- One of two equal windings, joined in series, of the choke that lifts the string voltage in a 50 kW solar inverter.
- The choke needs at least 0.42 mH on a core of 416 mm² with 2.8 mm of air gap in all.
- Current: 40 A DC with 15 A of ripple at 32 kHz, at up to 1,100 V to earth.
- It sits on an insulating sleeve, 16 × 35 mm outside with 2.5 mm corners, between end plates 44 mm apart.
- A copper tail, 10 × 2 mm, lies along the middle of one 16 mm face of the sleeve and joins the first turn. A link joins the last turn on that side.
- Room from the sleeve: 13 mm to the other winding's sleeve, 11 mm to the potting's surface on the tail's side, 9 mm to earthed metal on the outer side and below. Of these 9 mm, 3 mm belong to the potting.
- Ten a unit, 40,000 a year.

The inductance sets the turns: √(0.42 mH × 2.8 mm / (µ0 × 416 mm²)) = 47.4, so 48 in all and 24 in each winding.

I wind copper foil, 42 × 0.2 mm. It carries 40 / 8.4 = 4.8 A/mm². The foil stays 1 mm short of each end plate.

The build is 6 mm. Copper takes 24 × 0.2 = 4.8 mm, which leaves 0.05 mm a turn for insulation between the layers. Two such builds fill 12 of the 13 mm between the sleeves, so the windings stay 1 mm apart, and 3 mm remain to the earthed metal.

The bore is 16 × 37 mm, 2 mm higher than the sleeve, because the first turn also passes over the tail. Outside, the winding measures 28 × 49 mm with 8.5 mm corners.

The part in OpenSCAD (millimetres):

```openscad
// Boost coil. The origin is the winding's middle, 1 mm from the sleeve's axis toward the tail, which lies on the +y side.

$fn = 96;

build = 13;
strip = 32;
// coil and wound: a winding's length and build
coil = 44;
wound = 6;

SLEEVE_PLAY = 0.5;
SLEEVE_T = 1;
TAIL_T = 2;

module rounded_rectangle(w, h, r) {
    offset(r = r)
        square([w - 2 * r, h - 2 * r], center = true);
}

// A rounded frame t wide, w by h outside.
module band(w, h, r, t) {
    difference() {
        rounded_rectangle(w, h, r);
        rounded_rectangle(w - 2 * t, h - 2 * t, r - t);
    }
}

// The foil is wound over the sleeve and over the tail that lies on it.
coil_build = SLEEVE_PLAY + SLEEVE_T + wound;
coil_w = build + 2 * coil_build;
coil_h = strip + 2 * coil_build + TAIL_T;
coil_r = coil_build + 1;

linear_extrude(height = coil, center = true)
    band(coil_w, coil_h, coil_r, wound);
```
